A lift mast is welded from two upright 50 mm square tubes with 3 mm walls, and each tube needs a true, firm seat for a 20 mm wide profile rail, 1,070 mm long. The rail is held by M5 screws at 60 mm pitch, the first 25 mm from its end, which reach 7 mm below its underside, and it has to be set straight along one side by hand; its two ball blocks, 132 mm apart, pull and push with up to 1,500 N each. Both rails must lie in one plane although the mast warps in welding, and 400 seats are needed a year for indoor use.

Welding bends the tubes, and their 3 mm walls give an M5 screw little thread. A separate bar solves both. I saw 30 × 8 mm flat bar to the rail's full 1,070 mm, weld it on, and grind both bars in one plane once the mast has been straightened. That leaves 7.6 mm, enough for the screws' 7 mm of thread.

All holes follow the grinding. Eighteen M5 threads match the rail. The tube closes the bar's back, and a tap that stopped there would leave only about 6 mm of full thread, so drill and tap go on through the tube's 3 mm wall. Five 4 mm pins, one at every fourth screw, stand 12 mm from the rail's centreline, so their sides lie on the rail's edge at 10 mm. The fitter pushes the rail against this row and tightens it; no straightedge is needed.

The bar sits 2.5 mm off the rail's centre, toward the pins, which leaves 3.5 mm of steel outside them. S235 welds readily, and the faces away from the rail are painted with the mast.

CAD program (FreeCAD, mm):

```python
"""Rail pad, placed as on the vehicle in X and Z: Z counts up from the floor, the lower end is at Z = 269, and the rail lies on the face at X = -305. Y counts from the rail's own centreline; on the vehicle the two rails stand at Y = -110 and 110."""

import FreeCAD as App
import Part
from FreeCAD import Vector

CARRIAGE_X = -260
CARRIAGE_T = 15
CARRIAGE_BACK = CARRIAGE_X - CARRIAGE_T
RAIL_X = CARRIAGE_BACK - 30
RAIL_Z = 269
RAIL_L = 1070
RAIL_PITCH = 60
RAIL_PAD_T = 7.6
TIGHT = -0.02
FORE = Vector(1, 0, 0)

RAIL_SCREWS = [Vector(RAIL_X, 0, RAIL_Z + RAIL_L % RAIL_PITCH / 2 + RAIL_PITCH * k) for k in range(RAIL_L // RAIL_PITCH + 1)]
RAIL_PINS = [p + Vector(0, 12, 0) for p in RAIL_SCREWS[::4]]  # each rail is pushed against its row of pins


def drilled(places, d, depth):
    return [Part.makeCylinder(d / 2, depth, p - FORE * depth, FORE) for p in places]


part = Part.makeBox(RAIL_PAD_T, 30, RAIL_L, Vector(RAIL_X - RAIL_PAD_T, -12.5, RAIL_Z))
part = part.cut(drilled(RAIL_SCREWS, 5, RAIL_PAD_T) + drilled(RAIL_PINS, 4 + TIGHT, RAIL_PAD_T))

result = part
Part.show(result)
```
